A diving drone looks ahead through its nose with four instruments. One piece has to hold them all, and goes in with them from below before the nose is closed. Axes: x to the right, y aft, z up, in mm.

- Camera, 22 across and 38 long, axis at x = 0, z = 40. Two lamps, 19 across and 36 long, at x = ±33, z = 42.5. All have their backs at y = -562, with an M3 thread 4.5 above the axis and the lead below it.
- Sonar, 118 wide, 29 high, 80 deep, 380 g, centred on z = -2.5, its back at y = -542.5. Four M3 threads there, 66 x 16 apart. It goes in from the front.
- The upper skin, 0.95 thick, has overlapping round holes: 34 across at x = 0, z = 40; 26 at x = ±18, z = 41; 30 at x = ±33, z = 42.5. It offers two M5 screws from above at x = ±61, y = -572.
- A dive may reach 15 g. The craft weighs 7.26 kg.
- The nose floods, and its air must escape. The upper skin has an 8 mm vent at its highest point, x = 0, y = -500. 40 a year.

Sockets, brackets and a visible rim that follows the curved skin make a shape for printing, so this is one piece of PA12.

The rim fills the skin's opening with 0.25 mm all round and is trimmed to the nose's curve. Behind it a recess ends in a 2 mm wall at y = -594. Three sockets run back from there, each 0.4 mm wider than its instrument, with a floor that has one screw hole and a 9 mm hole for the lead.

A 2.5 mm shelf lies just over the sonar. Two tabs hang from it behind the sonar, 20 wide and 5 thick, and take its four screws. At 15 g the sonar pulls with 56 N, 28 on each tab, 14.7 mm below the shelf: 412 / 83 = 5 MPa in the tab. A rib above each tab stiffens the shelf.

Water on the sonar's face pushes the other way, and far harder. To slow the craft at 15 g takes 7.26 x 147 = 1068 N, and the sonar, foremost in the nose, can take nearly all of it at first touch. Less its own 56 N, that leaves up to 506 N a side. On the tabs alone it would make 7440 / 83 = 90 MPa, where PA12 breaks at about 48. So a wing on each side, 12 deep and 20 high, backs the sonar from the tab outward and runs forward along the flank. There an elastic polyurethane bonds it, over 69 x 20 mm, to the strip that laps the seam of the skins, at the sonar's own height.

The push lies about 28 mm inboard of the glue, which makes 14 200 N mm. The glue bears 506 / 1380 = 0.4 MPa in shear and up to 6 x 14 200 / (20 x 69²) = 0.9 MPa in tension at its front end, and holds about 2. The wing, 17 x 20 at its bend, sees 14 200 / 960 = 15 MPa. The glue gives some 0.3 mm, and a tab that bends so far sees 3 x 1700 x 2.5 x 0.3 / 14.7² = 18 MPa.

The wings add some 40 g. Air rises between them and the sonar's sides, and a hole in the right one passes the sonar's lead. The part goes up behind its place and then forward into the skin's opening, so the flanks close on the glue and don't wipe it off. It then stays in for good; the instruments still come out at the front.

Two bosses with M5 inserts meet the skin's screws, and struts tie them to the sockets and the shelf. Two slots beside the camera let the air out while the nose points up. When it lies level, what gathers above their tops at z = 50 leaves by the skin's vent.

The part in CadQuery (millimetres):

```python
"""Nose bezel."""

import math
import cadquery as cq

SIDES = (1, -1)
HALF_SPAN = 750
ROOT_LE, TIP_LE, ROOT_TE, TIP_TE = -486, -233, 4, 14
THICKNESS, CAMBER = 0.172, 0.027  # shares of the chord
REFLEX = (0.007, 0.3)  # how far the upper surface sinks aft, and from where
TE_HALF, DRAFT = 1.2, 3
SKIN = 0.95
SEAM = 0.08
PLAY = 0.2
NOSE_END, CROWN_START, CROWN_END = 0.22, 0.26, 0.3  # shares of the chord at which the section's curves meet
BLEND_END = 250
DECK_Y, DECK_Z, DECK_R, DECK_FADE, VALLEY = -500, 66, 850, (100, 150), 12
NOSE_ROWS = [  # x and y of the outline, x and y of the deck's edge, leg and slope of the shoulder
    (0, -622, 0, -585, 17, 64),
    (30, -622, 22, -585, 17, 64),
    (58, -620, 42, -585, 18, 66),
    (74, -608, 53, -580, 19, 74),
    (79, -583, 56, -562, 20, 82),
    (83, -548, 57, -530, 18, 80),
    (92, -513, 59, -488, 14, 69),
    (108, -483, 64, -442, 10, 54),
    (132, -459, 79, -396, 6, 38),
    (159, -441, 103, -358, 5, 23),
    (188, -425, 138, -326, 6, 12),
    (218, -413, 196, -309, 8, 8),
]
TOP_SCREWS = [(61, -572)]
WALL = 1.5
SONAR = (118, 80, 29)
SONAR_AT = (0, -622.5, -2.5)
SONAR_BOLTS = (66, 16)
LOBES = [(0, 40, 34), (18, 41, 26), (33, 42.5, 30)]  # x, z, diameter of the skin's holes
RECESS_Y, CAMERA, LAMP, SENSOR_BACK = -594, (22, 38), (19, 36), -562
NOSE_VENT = (17.5, 45, 10, 6)  # a slot on each side of the camera, in the recess's back wall: x, z, height, width


def leading(x):
    return ROOT_LE + (TIP_LE - ROOT_LE) * abs(x) / HALF_SPAN


def trailing(x):
    return ROOT_TE + (TIP_TE - ROOT_TE) * abs(x) / HALF_SPAN


def along(x, share):
    """The y that lies at that share of the chord."""
    return leading(x) + share * (trailing(x) - leading(x))


def wing(x, y):
    """Height of the plain wing's upper surface: a NACA four-digit thickness on a mean line that is arched in front and reflexed behind."""
    chord = trailing(x) - leading(x)
    f = max((y - leading(x)) / chord, 0)
    half = 5 * THICKNESS * (0.2969 * math.sqrt(f) - 0.126 * f - 0.3516 * f**2 + 0.2843 * f**3 - 0.1036 * f**4)
    sink, start = REFLEX
    t = max(f - start, 0) / (1 - start)
    return chord * (4 * CAMBER * f * (1 - f) + half - sink * 27 / 4 * t * t * (1 - t)) + TE_HALF * f


def fair(rows, t):
    """The row at t (the first column), on smooth curves that pass through the rows and never overshoot them."""
    rates = [[(v - u) / (b[0] - a[0]) for u, v in zip(a, b)] for a, b in zip(rows, rows[1:])]
    slopes = [rates[0], *([2 * p * q / (p + q) if p * q > 0 else 0 for p, q in zip(a, b)] for a, b in zip(rates, rates[1:])), rates[-1]]
    k = max(i for i in range(len(rows) - 1) if i == 0 or rows[i][0] <= t)
    h = rows[k + 1][0] - rows[k][0]
    t = (t - rows[k][0]) / h
    return [(1 + 2 * t) * (1 - t) ** 2 * a + t * (1 - t) ** 2 * h * p + t * t * (3 - 2 * t) * b + t * t * (t - 1) * h * q for a, b, p, q in zip(rows[k], rows[k + 1], slopes[k], slopes[k + 1])][1:]


def ease(v, start, end):
    t = min(max((v - start) / (end - start), 0), 1)
    return t * t * (3 - 2 * t)


def surface(x, y, inset=0):
    """Height of the skin behind its nose curve: deck and wing; inset measures into the craft."""
    x = abs(x)
    if inset:
        z = surface(x, y)
        return z - inset * math.hypot(1, surface(x + 1, y) - z, surface(x, y + 1) - z)
    valley = along(x, CROWN_END) - VALLEY
    arc = lambda v: DECK_Z - (v - DECK_Y) ** 2 / (2 * DECK_R)
    deck = arc(y) + (wing(x, valley) - arc(valley)) * ease(y, DECK_Y, valley)
    share = (1 - ease(x, *DECK_FADE)) * (1 - ease(y, valley - VALLEY, valley + VALLEY))
    return share * deck + (1 - share) * wing(x, y)


def curve(points):
    return cq.Edge.makeSpline(points, parameters=[float(k) for k in range(len(points))])


def wing_row(x):
    y = along(x, NOSE_END)
    slope = math.degrees(math.atan(wing(x, y + 0.5) - wing(x, y - 0.5)))
    return (x, leading(x), x, along(x, CROWN_START), (along(x, CROWN_START) - y) / 2, slope)


def profile(row, inset, skew=math.cos(math.atan2(TIP_LE - ROOT_LE, HALF_SPAN))):
    """One section from the outline to the trailing edge, as four curves: flank, shoulder, deck, tail. skew: cosine of its angle to the outline's normal."""
    x, y, deck_x, deck_y, leg, slope = row
    slope = math.radians(slope)
    rim, edge, up = cq.Vector(x, y, 0), cq.Vector(deck_x, deck_y, 0), cq.Vector(0, 0, 1)
    inward = (edge - rim).normalized()
    on_skin = lambda p, depth=inset: cq.Vector(p.x, p.y, surface(p.x, p.y, depth))
    shift = lambda a, b: (inward * (math.sin((a + b) / 2) / skew) - up * math.cos((a + b) / 2)) * (inset / math.cos((a - b) / 2))
    corner = on_skin(edge - inward * leg, 0)
    down = (inward * math.cos(slope) + up * math.sin(slope)) * -1
    shoulder = corner + down * leg
    rise, run = abs(shoulder.z), (shoulder - rim).dot(inward)
    reach = min(0.62 * run / math.cos(slope), 0.36 * rise / max(math.sin(slope), 0.01))
    lift = (up + inward * math.tan(math.radians(DRAFT))) * (0.42 * rise)
    steep = math.atan2(abs((shoulder + down * reach - lift).z), run - reach * math.cos(slope))
    flank = [
        rim + up * SEAM + inward * (inset / skew),
        rim + lift + shift(math.pi / 2, steep),
        shoulder + down * reach + shift(steep, slope),
        shoulder + shift(slope, slope),
    ]
    valley, end = cq.Vector(deck_x, along(deck_x, CROWN_END), 0), cq.Vector(deck_x, trailing(deck_x), 0)
    deck = [on_skin(edge + (valley - edge) * (1 - (1 - k / 10) ** 1.3)) for k in range(11)]
    tail = [on_skin(valley + (end - valley) * (k / 24)) for k in range(25)]
    return [cq.Edge.makeBezier(flank), cq.Edge.makeBezier([flank[3], corner + shift(slope, 0), deck[0]]), curve(deck), curve(tail)]


def spaced(a, b, count):
    return [a + (b - a) * k / (count - 1) for k in range(count)]


def root_stations():
    """Rows at half steps through the nose and at quarter steps through the wing root, each with its skew."""
    x, y, deck_x, *rest = NOSE_ROWS[1]
    rows = [(k, *r) for k, r in enumerate([(-x, y, -deck_x, *rest), *NOSE_ROWS, wing_row(BLEND_END), wing_row(BLEND_END + 40)], -1)]
    stations = []
    for k in [*spaced(0, 9, 19), *spaced(9, len(NOSE_ROWS), 13)[1:-1]]:
        row, before, after = (fair(rows, k + step) for step in (0, -0.05, 0.05))
        tangent = cq.Vector(after[0] - before[0], after[1] - before[1], 0).normalized()
        across = cq.Vector(row[2] - row[0], row[3] - row[1], 0).normalized()
        stations.append((row, {"skew": tangent.cross(across).z}))
    return [*stations, (wing_row(BLEND_END), {})]


def root_layer(outer=0, inner=SKIN):
    """The right half of the nose and wing root, between two depths under the surface."""

    def layer(row, how):
        out, back = profile(row, outer, **how), profile(row, inner, **how)
        lines = [
            cq.Edge.makeLine(out[-1].endPoint(), back[-1].endPoint()),
            cq.Edge.makeLine(back[0].startPoint(), out[0].startPoint()),
        ]
        return cq.Wire.assembleEdges([*out, *back[::-1], *lines])

    return cq.Solid.makeLoft([layer(*station) for station in root_stations()])


def nose_room(inset):
    """All that lies under the upper skin's nose, from that depth inward."""

    def section(row, how):
        edges = profile(row, inset, **how)[:3]
        foot = lambda p: cq.Vector(p.x, p.y, -1)
        start, end = edges[0].startPoint(), edges[2].endPoint()
        points = [end, foot(end), foot(edges[1].endPoint()), foot(start), start]
        return cq.Wire.assembleEdges([*edges, *(cq.Edge.makeLine(a, b) for a, b in zip(points, points[1:]))])

    half = cq.Solid.makeLoft([section(*station) for station in root_stations()])
    return cq.Workplane(obj=half).mirror("YZ", union=True)


def seat(skin, x, y):
    """The plane that touches the outside of the skin there; its z points outward."""
    line = cq.Edge.makeLine(cq.Vector(abs(x), y, 0), cq.Vector(abs(x), y, 100))
    top = max(line.intersect(skin).Vertices(), key=lambda v: v.Z)
    normal = min(skin.Faces(), key=lambda f: f.distance(top)).normalAt(top.Center())
    normal = normal * math.copysign(1, normal.z)
    normal = cq.Vector(math.copysign(1, x) * normal.x, normal.y, normal.z)
    return cq.Plane(origin=(x, y, top.Z), xDir=cq.Vector(0, 1, 0).cross(normal), normal=normal)


def post(plane, d, depth, sink=0):
    """A round boss, or a hole, that runs down from the plane, or from that far under it."""
    return cq.Workplane(plane).workplane(offset=-sink).circle(d / 2).extrude(-depth)


def strut(a, b, d):
    a, b = cq.Vector(a), cq.Vector(b)
    return cq.Solid.makeCylinder(d / 2, (b - a).Length, a, b - a)


def block(xs, ys, zs):
    return cq.Solid.makeBox(xs[1] - xs[0], ys[1] - ys[0], zs[1] - zs[0], cq.Vector(xs[0], ys[0], zs[0]))


def paired(points):
    return [(s * x, *rest) for x, *rest in points for s in (SIDES if x else (1,))]


COAT = 0.05
UNDER, SUNK = SKIN + COAT, SKIN + 0.3  # from a screw's head to the insert under a flat skin, and under a curved one
INSERT = (5, 6)  # thread and length of the heat-set insert; the hole is 1 over the thread
SCREW_HOLE = 3.4

SHELF_Z, SHELF, SONAR_BACK, SONAR_TAB = SONAR_AT[2] + SONAR[2] / 2 + PLAY, 2.5, SONAR_AT[1] + SONAR[1], (20, 5)
EYES = [(LOBES[0][0], LOBES[0][1], CAMERA), *((s * LOBES[2][0], LOBES[2][1], LAMP) for s in SIDES)]
EYE_BOLT, EYE_LEAD, EYE_HOLE = 4.5, -3.5, 9  # above and below the axis of the camera and of each lamp; the hole for its lead
WING, WING_FRONT, WING_GAP = (12, 10), (70, -600), 1.2  # depth behind the sonar, half the height; x and y of its front end; room under the skin for the seam's strip and the glue
SONAR_LEAD = (51, -3)  # x, z

bezel = cq.Workplane("XZ", origin=(0, RECESS_Y + 2, 0))
for x, z, d in LOBES:
    bezel = bezel.pushPoints(paired([(x, z)])).circle(d / 2 - 0.25).extrude(40)
bezel = bezel.intersect(nose_room(0.05))

recess = cq.Sketch()
for x, z, d in LOBES[::2]:
    recess = recess.push(paired([(x, z)])).circle(d / 2 - WALL).reset()
recess = recess.push([(0, LOBES[1][1])]).rect(2 * LOBES[2][0], 16).reset().clean().vertices().fillet(9).reset()
bezel = bezel.cut(cq.Workplane("XZ", origin=(0, RECESS_Y, 0)).placeSketch(recess).extrude(40))

for x, z, size in EYES:  # sockets
    bezel = bezel.union(strut((x, RECESS_Y + 1, z), (x, SENSOR_BACK + 2, z), size[0] + 3))
    bezel = bezel.union(block((x - 1, x + 1), (RECESS_Y + 3, SENSOR_BACK), (SHELF_Z + 1, z)))

rear = SONAR_BACK + SONAR_TAB[1]
shelf = (
    cq.Workplane(origin=(0, RECESS_Y + 3, SHELF_Z))
    .box(SONAR[0] - 10, rear - RECESS_Y - 3, SHELF, centered=(True, False, False))
    .edges("|Z")
    .fillet(4)
)
windows = (
    cq.Workplane(origin=(0, 0, SHELF_Z))
    .pushPoints(paired([(LOBES[2][0] / 2, (RECESS_Y + rear) / 2)]))
    .rect(23, 40)
    .extrude(SHELF)
    .edges("|Z")
    .fillet(5)
)
bezel = bezel.union(shelf).cut(windows)

for x in (s * SONAR_BOLTS[0] / 2 for s in SIDES):  # the sonar slides in from the front, against two ribbed tabs
    bezel = bezel.union(block((x - SONAR_TAB[0] / 2, x + SONAR_TAB[0] / 2), (SONAR_BACK, rear), (SHELF_Z - SONAR[2] + 1, SHELF_Z + 1)))
    bezel = bezel.union(block((x - 1, x + 1), (SENSOR_BACK - 1, rear), (SHELF_Z + 1, SHELF_Z + 10)))

# a wing on each side stops the sonar when water pushes on its face, and is glued along the flank
room = nose_room(UNDER)
inner, outer, end = (SONAR_BOLTS[0] + SONAR_TAB[0]) / 2 - 1, 95, SONAR_BACK + WING[0]
wings = (
    cq.Workplane()
    .polyline([(inner, SONAR_BACK), (SONAR[0] / 2 + 5, SONAR_BACK), WING_FRONT, (outer, WING_FRONT[1]), (outer, end), (inner, end)])
    .close()
    .extrude(WING[1])
    .intersect(room.translate((-WING_GAP, 0, 0)))
    .mirror("XY", union=True)
    .mirror("YZ", union=True)
)
bezel = bezel.union(wings)
bezel = bezel.cut(strut((SONAR_LEAD[0], SONAR_BACK, SONAR_LEAD[1]), (SONAR_LEAD[0], end, SONAR_LEAD[1]), EYE_HOLE))
bezel = bezel.cut(
    cq.Workplane("XZ", origin=(0, SONAR_BACK, SONAR_AT[2]))
    .rarray(*SONAR_BOLTS, 2, 2)
    .circle(SCREW_HOLE / 2)
    .extrude(SONAR_BACK - rear)
)

skin = root_layer()
for s, (x, y) in zip(SIDES, paired(TOP_SCREWS)):
    plane = seat(skin, x, y)
    low = plane.toWorldCoords((0, 0, -9.5))
    bezel = (
        bezel.union(post(plane, 11, 12).intersect(room))
        .union(strut(low, (s * LOBES[2][0], low.y, LOBES[2][1]), 9))
        .union(strut(low, (s * (SONAR[0] / 2 - 10), low.y, SHELF_Z + SHELF / 2), 9))
        .cut(post(plane, INSERT[0] + 1, INSERT[1] + 2.6, SUNK - 0.3))
    )

bezel = bezel.cut(
    cq.Workplane("XZ", origin=(0, RECESS_Y - 1, 0))
    .pushPoints(paired([NOSE_VENT[:2]]))
    .slot2D(*NOSE_VENT[2:], 90)
    .extrude(-4)
)
for x, z, size in EYES:
    bezel = bezel.cut(strut((x, RECESS_Y - 1, z), (x, SENSOR_BACK, z), size[0] + 2 * PLAY))
    for offset, d in ((EYE_BOLT, SCREW_HOLE), (EYE_LEAD, EYE_HOLE)):
        bezel = bezel.cut(strut((x, SENSOR_BACK, z + offset), (x, SENSOR_BACK + 3, z + offset), d))

result = bezel
```
